Inside a closed toy drone, a video module gives off 1 W and should stay within 40 K of the air round it; this piece carries the heat away from its shield can. From the middle of the can's rear top edge, the can runs 7 mm forward and is 9 mm wide, and an aerial that must stay uncovered begins 8.2 mm forward. Connectors stand 14.8 to 20.4 mm behind the edge and rise 1.7 mm above the can, leads up to 0.5 mm thick run over them, a switch post begins 22.4 mm behind, and the roof there is at least 5.5 mm above the can. Two posts of the cover come down 3.5 mm forward of the edge, 3 mm to each side, and hold the piece down. Two screw posts of the cover, 3 mm thick, stand beside the can, 3.8 mm forward of the edge and 9.1 mm to each side. Yearly need: 200,000.

Soft 1050 aluminium conducts well and bends without cracking, and a progressive die suits a flat strip with one bend. Black anodising helps it radiate.

A land 14 × 7 mm is taped to the can and ends 1.2 mm short of the aerial. It passes between the screw posts with 0.6 mm to spare on each side. Behind it a wing 18 mm wide and 21 mm long rises at 10°, which clears the connectors by at least 0.9 mm, enough for the leads, and ends about 1.5 mm before the switch post.

Plate and module together offer about 14 cm². At 20 W/m²K the rise is 1/(0.0014 × 20) = 36 K. That figure for the air's cooling is hopeful in a closed body, so it must be tested. Still air and radiation together give about 12, and the rise is then 1/(0.0014 × 12) = 60 K: as drawn, the piece misses the 40 K by about 20 K. Before it is made, the cover needs openings of about 1 cm² in front of the piece and as much behind it, so that the rotors drive air over it at 0.5 m/s or more. With the rotors stopped the openings don't help: the rise is still about 60 K and misses the 40 K. The drone's controller must therefore switch the module off whenever the rotors stop, and on again only when they turn. The test must also cover the drone standing with its rotors stopped. At 0.4 mm thick, the wing takes about 0.54 W and loses only 0.54 × 21/(2 × 0.225 × 7.2) = 3.5 K from bend to tip.

The model, in build123d:

```python
"""Heat plate. Its land is taped on the video module's can, and its wing rises over the front sockets."""

import math
from build123d import *

PLATE_T, PLATE_W, PLATE_LAND, PLATE_WING, PLATE_BEND, PLATE_R, PLATE_CORNER = 0.4, (14, 18), 7, 21, 10, 1, 1  # the heat plate on that can


def polar(r, angle):
    return r * math.cos(math.radians(angle)), r * math.sin(math.radians(angle))


def plate_outline(allowance):
    """The heat plate in the flat, as (x, y, corner radius): its land lies toward +y, and its wing begins behind the bend."""
    (land, wing), tail = (w / 2 for w in PLATE_W), -allowance - PLATE_WING
    half = [(wing, tail, PLATE_CORNER), (wing, 1.2, PLATE_CORNER / 2), (land, 1.2, PLATE_CORNER / 2), (land, PLATE_LAND, PLATE_CORNER)]
    return [*half, *((-x, y, r) for x, y, r in reversed(half))]


reach = PLATE_R + PLATE_T
with BuildPart() as p:
    with BuildSketch(Plane.YZ):
        with BuildLine():
            for r in (reach, PLATE_R):
                bend = CenterArc((0, reach), r, -90, -PLATE_BEND)
                Line(bend @ 0, (PLATE_LAND, reach - r))
                Line(bend @ 1, bend @ 1 + (bend % 1) * PLATE_WING)
            Line((PLATE_LAND, 0), (PLATE_LAND, PLATE_T))
            Line(*[Vector(0, reach) + Vector(polar(r, -90 - PLATE_BEND)) + Vector(polar(PLATE_WING, 180 - PLATE_BEND)) for r in (reach, PLATE_R)])
        make_face()
    extrude(amount=PLATE_W[1] / 2, both=True)
    fillet(p.edges().filter_by(lambda e: e.length < 1.01 * PLATE_T and e.center().Y < -1), PLATE_CORNER)
    with BuildSketch() as s:
        corners = [corner for corner in plate_outline(0) if corner[1] > 0]
        Polygon(*[corner[:2] for corner in corners], (-PLATE_W[1] / 2, -PLATE_WING - 1), (PLATE_W[1] / 2, -PLATE_WING - 1), align=None)
        for x, y, r in corners:
            fillet(s.vertices().sort_by_distance((x, y, 0))[0], r)
    extrude(amount=PLATE_WING, both=True, mode=Mode.INTERSECT)

result = p.part
```
